A bevel gear is held on the end of its shaft by an M4 countersunk screw, ISO 10642, tightened to 2.5 N m, and this part spreads the screw's pull onto the gear. Taking the gear's flat end face as datum, the shaft ends 1 mm below it, the gear's bore is 15 mm with a keyway reaching 9.8 mm from the axis, the flat ends at about 25 mm diameter, and another shaft turns 4 mm above it. It spins at up to 2,500 rpm in grease, and 1,500 are needed a year.

Only 4 mm is free above the gear, so I make the washer 3 mm thick and sink the screw's head flush. That leaves 1 mm to the turning shaft. At 20 mm across it reaches just past the keyway's floor and stays on the gear's flat.

It bridges a 15 mm hole, so it bends. At 2.5 N m the screw pulls about 3.1 kN. Half of that on a 3.4 mm arm, over a section of about 20 mm³, gives 260 MPa. Mild steel would be at its yield point, so I use tempered 42CrMo4.

The washer is turned from bar with a 4.5 mm hole and a 90 degree countersink 8.96 mm wide, and parted off. The parted face is then ground flat.

The model, in build123d:

```python
"""End washer."""

from build123d import *

END_WASHER_D = 20
END_WASHER_T = 3
END_HOLE_D, END_HEAD_D = 4.5, 8.96  # for an ISO 10642 M4 screw, tightened to 2.5 N m
UP = (Align.CENTER, Align.CENTER, Align.MIN)

with BuildPart() as washer:
    Cylinder(END_WASHER_D / 2, END_WASHER_T, align=UP)
    with Locations((0, 0, END_WASHER_T)):
        CounterSinkHole(END_HOLE_D / 2, END_HEAD_D / 2, counter_sink_angle=90)

result = washer.part
```
